This part closes a gear frame and carries its output stem's front bearing. Datum: stem axis; x right, y up, z forward.

- Frame: rim at z = 12.4, 31.6 wide, y = -13.8 to 8.2. Its bottom wall, 0.9 thick, has an opening for a foot on the lid, at least 3.8 wide, at x = -2.1 from z = 8.5 to the rim. Peg holes 1.43 at (±13.9, 6.3), the right one slotted; 1.7 screws at (-12.6, -10.2) and (4.4, 5.5).
- Stem: 6.5 journal, up to 48 N. Its gear sector has its front at z = 12.3. The lug on that, 3 wide, 1 high, radius 5.3, rests at 176° and must stop at ±50°.
- Pins, ending at z = 13.4: diameter 1 at (7.35, -5.82), (1.04, -7.16), (-5.79, -6.20); 1.2 at (-8.69, 0.61). Hole distances in frame and lid can differ by up to 0.13.
- Gear fronts, in that order: z = 12.3, 6.2, 7.3, 12.3.
- Motor pinion: at (9.83, 0.32), front at 12.2. It and the first gear, at radius 3, have gate scars in front.
- Case floor: y = -14, with a 1.7 screw from below at x = -2.1, z = 10.4; 35 N pull.
- Case front wall: z = 15.5 or more, with a 3.2 radius to the floor. Two ribs on it, at x = ±9 and below y = -3, reach back to z = 14.3.
- 100,000 a year.

The stem's bearing load decides the shape. It has to reach the case floor by a short path, so the lid has its own foot, screwed from below, close behind the bearing. PA6-GF30, injection moulded, gives the stiffness.

The plate is 1.8 mm thick, with a 9.1 mm boss that makes the bearing 2.9 long. The stop track takes 1 mm of that on one side, so the pressure is at most 48 / (6.5 x 1.9) = 4 MPa.

Two pegs locate the lid. As hole distances can differ by 0.13 mm, the pins can't do so as well, and three of them get 0.15 to 0.25 mm of room. The first pin's mesh with the motor is the finest. Its hole is a slot, free by 0.3 mm square to that mesh and by only 0.03 along it, which holds the centre distance.

Two gears end well short of the plate, so posts reach down to within 0.1 mm of them. A track 1 mm deep takes the stem's lug, and its ends are the stops. Shallow recesses clear the gate scars.

CAD program (CadQuery, mm):

```python
"""Gear lid."""

import math
import cadquery as cq

HEIGHT = 31
WALL = 1.5
FLOOR_Z = WALL - HEIGHT / 2
STEM_D = 6.5
FINE_DRAFT = 0.5
STAGES = ((0.25, 10, 43), (0.3, 10, 33), (0.3, 10, 36), (0.4, 10, 27), (0.5, 10, 24))  # 331:1
STAGE_ANGLES = (68, 12, 352, 293, 176)  # the way from each wheel to its pinion
PRESSURE_ANGLE = 20
SHIFT = 0.45
WHEEL_SHIFTS = (-SHIFT, -SHIFT, -SHIFT, -SHIFT, 0)  # the sector keeps its full root
WHEEL_Z = ((10.8, 12.2), (0.4, 1.4), (1.7, 3.8), (4.1, 7), (7.3, 12.3))  # back and front face of each wheel
SECOND_GEAR_END = 6.2  # the face that meets its keeper
PIN_D = 1
OUTPUT_PIN_D = 1.2
PIN_L = 15
PIN_Z = -1.6
END_PLAY = 0.1
GATE_R = 3
LUG_W, LUG_R, LUG_H = 3, 5.3, 1
FRAME_W, FRAME_TOP, FRAME_BOTTOM, FRAME_WALL = 31.6, 8.2, -13.8, 0.9
FRAME_TOP_R, FRAME_BOTTOM_R = 2, 6.8
LID_Z = 12.4
LID_T = 1.8
LID_CHAMFER = 1.3
LID_SEAT = 1
JOURNAL_PLAY = 0.1
BEARING_D = 9.1
BEARING_L = 2.9
PIN_PLAY = 0.03
WHEEL_GAP = 0.3
PIN_SLOT, PIN_ROOMS = 0.3, (0.25, 0.15, 0.15)  # in the lid: the first pin's travel in its slot, and the room round the other three
STOP_ANGLE = 50  # where the lug meets the ends of its track in the lid
KEEPER_D = 1.4
KEEPER_DROP = 1.45
KEEPER_RING_H = 0.3
POST_D = 2.6
PINION_RELIEF_D, GATE_TRACK_W, GATE_RELIEF_H = 3.4, 1.6, 0.5  # in the lid, over the gate scars of the motor pinion and the first gear
LID_SCREWS = ((-12.6, -10.2), (4.4, 5.5))
LID_RIB_L, LID_RIB_H = 16, 1  # keeps the frame's bottom wall from bowing in
PEG_X = 13.9
PEG_Y = 6.3
PEG_D = 1.4
PEG_H = 1.4
PILOT_D, CLEAR_D, BOSS_D, BOSS_H, BOSS_PAD_D, LEAD_IN = 1.35, 1.9, 3.6, 4, 3.2, 0.3
SUNK_PILOT_L = 4.4
FRONT_FOOT_X, FRONT_FOOT_Z = -2.1, 10.4


def polar(radius, degrees):
    return cq.Vector(radius * math.cos(math.radians(degrees)), radius * math.sin(math.radians(degrees)))


def involute(radians):
    return math.tan(radians) - radians


def centre_distance(stage):
    """Grows beyond the pitch radii where the two shifts don't cancel."""
    (module, pinion, wheel), alpha = STAGES[stage], math.radians(PRESSURE_ANGLE)
    wanted, working = involute(alpha) + 2 * (SHIFT + WHEEL_SHIFTS[stage]) * math.tan(alpha) / (pinion + wheel), alpha
    for _ in range(5):
        working -= (involute(working) - wanted) / math.tan(working) ** 2
    return module * (pinion + wheel) / 2 * math.cos(alpha) / math.cos(working)


def lay_out_train():
    """Centre of the motor pinion, the four compound gears and the stem."""
    centres = [cq.Vector(0, 0)]
    for stage in reversed(range(len(STAGES))):
        centres = [centres[0] + polar(centre_distance(stage), STAGE_ANGLES[stage])] + centres
    return centres


CENTRES = lay_out_train()
PINS = tuple(zip(CENTRES[1:5], (PIN_D, PIN_D, PIN_D, OUTPUT_PIN_D)))

base = cq.Workplane("XY", origin=(0, 0, LID_Z))

lid = (
    base.moveTo(0, (FRAME_TOP + FRAME_BOTTOM) / 2)
    .rect(FRAME_W, FRAME_TOP - FRAME_BOTTOM)
    .extrude(LID_T)
    .edges("|Z").edges("<Y").fillet(FRAME_BOTTOM_R)
    .edges("|Z").edges(">Y").fillet(FRAME_TOP_R)
    .faces(">Z").edges().chamfer(LID_CHAMFER)
)
lid = lid.union(base.circle(BEARING_D / 2).extrude(BEARING_L))

# Two pegs, and a rib inside the frame's bottom wall
pegs = base.pushPoints([(side * PEG_X, PEG_Y) for side in (-1, 1)]).circle(PEG_D / 2).extrude(-PEG_H)
lid = lid.union(pegs).faces("<Z").edges().chamfer(LEAD_IN)
rib_w = FRAME_WALL + LEAD_IN
rib = (
    base.moveTo(0, FRAME_BOTTOM + FRAME_WALL + PIN_PLAY + rib_w / 2)
    .rect(LID_RIB_L, rib_w)
    .extrude(-LID_RIB_H, taper=10)
)
lid = lid.union(rib)

# The front foot takes the bearing's load straight to the case's floor, where a screw holds it against the pull
boss = (
    cq.Workplane("XY", origin=(FRONT_FOOT_X, FLOOR_Z + BOSS_H / 2 + LEAD_IN + END_PLAY, LID_Z))
    .placeSketch(cq.Sketch().rect(BOSS_D, BOSS_H).vertices().fillet(LEAD_IN))
    .extrude(FRONT_FOOT_Z - BOSS_D / 2 - LID_Z, taper=FINE_DRAFT)
)
foot = cq.Workplane("XZ", origin=(FRONT_FOOT_X, FLOOR_Z, FRONT_FOOT_Z))
lid = lid.union(boss).union(foot.circle(BOSS_PAD_D / 2).extrude(-BOSS_H / 2))
lid = lid.copyWorkplane(foot).cskHole(PILOT_D, PILOT_D + 2 * LEAD_IN, 90, SUNK_PILOT_L)

# Posts that reach down to the second gear and the third
keeper = (
    base.moveTo(CENTRES[2].x, CENTRES[2].y - KEEPER_DROP)
    .circle(KEEPER_D / 2)
    .extrude(SECOND_GEAR_END + END_PLAY - LID_Z, taper=FINE_DRAFT)
)
post_end = WHEEL_Z[3][1] + KEEPER_RING_H + END_PLAY
post = (
    base.moveTo(CENTRES[3].x, CENTRES[3].y)
    .circle(POST_D / 2)
    .extrude(post_end - LID_Z, taper=FINE_DRAFT)
)
lid = lid.union(keeper).union(post)

# The stem's bearing, and the lug's track, whose ends are the stops
lid = lid.copyWorkplane(cq.Workplane("YX", origin=(0, 0, LID_Z))).cskHole(
    STEM_D + JOURNAL_PLAY, STEM_D + JOURNAL_PLAY + 2 * END_PLAY, 40, BEARING_L
)
track = base.circle(LUG_R + WHEEL_GAP).extrude(LUG_H)
for share in (-1, -0.5, 0, 0.5, 1):
    lug = base.box(2 * LUG_R, LUG_W, LUG_H, centered=(False, True, False)).rotate(
        (0, 0, 0), (0, 0, 1), STAGE_ANGLES[-1] + share * STOP_ANGLE
    )
    lid = lid.cut(lug.intersect(track))

# The pegs set the lid, so the pins get room. The first has a slot, square to its fine mesh with the motor, which keeps that centre distance
hole_end = PIN_Z + PIN_L + 2 * END_PLAY
for (place, pin), play, mouth in zip(PINS[1:], PIN_ROOMS, (LID_Z, post_end, LID_Z)):
    below = cq.Workplane("YX", origin=(place.x, place.y, mouth))
    # The way in to the hole stays clear, past the keeper too
    lid = lid.cut(below.circle(pin / 2 + LEAD_IN).extrude(hole_end - mouth))
    lid = lid.copyWorkplane(below).cskHole(pin + play, pin + 2 * LEAD_IN, 60, hole_end - mouth)
first = CENTRES[1]
slot = (
    base.moveTo(first.x, first.y)
    .slot2D(PIN_SLOT + PIN_D + PIN_PLAY, PIN_D + PIN_PLAY, STAGE_ANGLES[0] + 90)
    .extrude(hole_end - LID_Z)
)
slot_mouth = cq.selectors.BoxSelector(
    (first.x - PIN_D, first.y - PIN_D, LID_Z - 0.1),
    (first.x + PIN_D, first.y + PIN_D, LID_Z + 0.1),
    boundingbox=True,
)
lid = lid.cut(slot).edges(slot_mouth).chamfer(LEAD_IN)

# A ring that the first gear's gate scars run in, and a recess for the motor pinion's
gate_track = (
    base.moveTo(first.x, first.y)
    .circle(GATE_R + GATE_TRACK_W / 2)
    .moveTo(first.x, first.y)
    .circle(GATE_R - GATE_TRACK_W / 2)
    .extrude(GATE_RELIEF_H)
)
pinion_relief = base.moveTo(CENTRES[0].x, CENTRES[0].y).circle(PINION_RELIEF_D / 2).extrude(GATE_RELIEF_H)
lid = lid.cut(gate_track).cut(pinion_relief)

lid = (
    lid.copyWorkplane(cq.Workplane("XY", origin=(0, 0, LID_Z + LID_T)))
    .pushPoints(LID_SCREWS)
    .cboreHole(CLEAR_D, BOSS_D, LID_T - LID_SEAT, LID_T)
)

result = lid
```
